Four uprights join the lower and upper flanges of a wafer robot's body; design the upright, one pattern for all four places. We need 1,600 a year.

Take heights from the lower flange's top face. The upper flange's underside is at 392 mm. At each end two M4 screws, 14 mm apart, reach 8.5 mm in, 4.5 mm behind the upright's outer face.
- On the outer face: covers and connector panel, M4 screws at 74, 166 and 306 mm, 7 mm either side of the middle.
- On both sides, 12.5 mm from the middle: a tray's arms, M3 screws at 121 and 291 mm, 4 mm behind the outer face.
- On the inner face: a cable saddle, one M3 at 191 mm, 7 mm off the middle, to the left as seen from inside the robot.

A fixed plate stands 8.5 mm behind the outer face. When the robot hangs, the worst upright carries 110 N of pull and 17 N sideways along its width. Indoor, cleanroom.

The length matters most, because four equal uprights keep the two flanges parallel. I saw 25 × 8 mm bright-drawn flat bar in S235 and finish the ends to 392 mm. Hot-rolled bar may be 0.5 mm thicker and touch the fixed plate.

The width puts both sides where the tray's arms lie. The thickness follows from the end screws: an M4 thread centred 4.5 mm behind the outer face reaches 6.5 mm deep, so a 6 mm bar would break open. At 8 mm there is 1.5 mm of steel behind it, and 0.5 mm is left to the plate.

Strength is ample. With both ends held, 17 N sideways moves the top by 17 × 392³ / (12 × 205,000 × 10,417) = 0.04 mm.

Cover and panel threads go right through the 8 mm. End threads are 10 mm deep, tray threads 6 mm. Every upright gets every hole, so any of them fits any place. Nickel plating stops rust in the cleanroom without painting the threads.

CAD program (build123d, mm):

```python
"""Support."""

from typing import NamedTuple
from build123d import *

BASE_T = 12
SEAM_PITCH = 14
SEAM_HEIGHTS = (98, 330)
FLANGE_Z = 419
SPIGOT_T = 3
LOWER_T = 12
SUPPORT_W = 25
SUPPORT_T = 8
SUPPORT_INSET = 0.5
SUPPORT_SADDLE_Z = 215
DECK = BASE_T + LOWER_T
SUPPORT_L = FLANGE_Z - SPIGOT_T - DECK
PANEL_SCREWS = (SEAM_HEIGHTS[0], 190)
TRAY_ARMS = (145, 315)
BLADE_THREAD = 2.85
PITCH = {2: 0.4, 2.5: 0.45, BLADE_THREAD: 0.635, 3: 0.5, 4: 0.7, 5: 0.8, 6: 1}
UP, DOWN = (Align.CENTER, Align.CENTER, Align.MIN), (Align.CENTER, Align.CENTER, Align.MAX)
FLIP = Rot(180, 0, 0)


def top(z, points):
    """Places on a face that looks up."""
    return [Pos(x, y, z) for x, y in points]


def under(z, points):
    """Places on a face that looks down."""
    return [Pos(x, y, z) * FLIP for x, y in points]


def side(r, angles, heights, across=(0,)):
    """Places on faces that look outward at these angles, r from the centre line."""
    return [Rot(0, 0, a) * Pos(r, y, z) * Rot(0, 90, 0) for a in angles for z in heights for y in across]


class Holes(NamedTuple):
    """Like holes, each running down the z axis of its place."""
    at: list
    d: float
    depth: float
    kind: str = "drilled"  # or reamed, tapped
    through: bool = True
    head_d: float = 0  # a counterbore, or without head_depth a countersink
    head_depth: float = 0

    @property
    def core(self):
        """Diameter and depth of the drill."""
        if self.kind != "tapped":
            return self.d, self.depth
        return round((self.d - PITCH[self.d]) * 20) / 20, self.depth + (0 if self.through else 3 * PITCH[self.d])

    @property
    def seats(self):
        """Where the screws' heads bear."""
        return [at * Pos(0, 0, -self.head_depth) for at in self.at]


def tapped(at, size, depth, through=False):
    return Holes(at, size, depth, "tapped", through)


def drill(*patterns):
    """Cuts these holes into the part being built."""
    for holes in patterns:
        with Locations(*holes.at):
            Cylinder(holes.d / 2, holes.depth, align=DOWN, mode=Mode.SUBTRACT)
            if holes.kind == "tapped" and not holes.through:
                Cylinder(holes.core[0] / 2, holes.core[1], align=DOWN, mode=Mode.SUBTRACT)
            if holes.kind == "reamed" and not holes.through:
                Cylinder(holes.d / 2 - 0.1, holes.depth + 0.6, align=DOWN, mode=Mode.SUBTRACT)
            if holes.head_depth:
                Cylinder(holes.head_d / 2, holes.head_depth, align=DOWN, mode=Mode.SUBTRACT)
            elif holes.head_d:
                with Locations((0, 0, 0.1)):
                    Cone(holes.d / 2, holes.head_d / 2 + 0.1, (holes.head_d - holes.d) / 2 + 0.1, align=DOWN, mode=Mode.SUBTRACT)


SUPPORT_ENDS = [(-SUPPORT_INSET, y * SEAM_PITCH / 2) for y in (-1, 1)]
SUPPORT = dict(
    foot=tapped(under(0, SUPPORT_ENDS), 4, 10),
    head=tapped(top(SUPPORT_L, SUPPORT_ENDS), 4, 10),
    covers=tapped(side(SUPPORT_T / 2, [0], [z - DECK for z in (*SEAM_HEIGHTS, PANEL_SCREWS[1])], [y for _, y in SUPPORT_ENDS]), 4, SUPPORT_T, True),
    tray=tapped(side(SUPPORT_W / 2, (90, 270), [z - DECK for z in TRAY_ARMS]), 3, 6),
    clamp=tapped(side(SUPPORT_T / 2, [180], [SUPPORT_SADDLE_Z - DECK], [-SEAM_PITCH / 2]), 3, SUPPORT_T, True))

with BuildPart() as bar:
    Box(SUPPORT_T, SUPPORT_W, SUPPORT_L, align=UP)
    drill(*SUPPORT.values())

result = bar.part
```
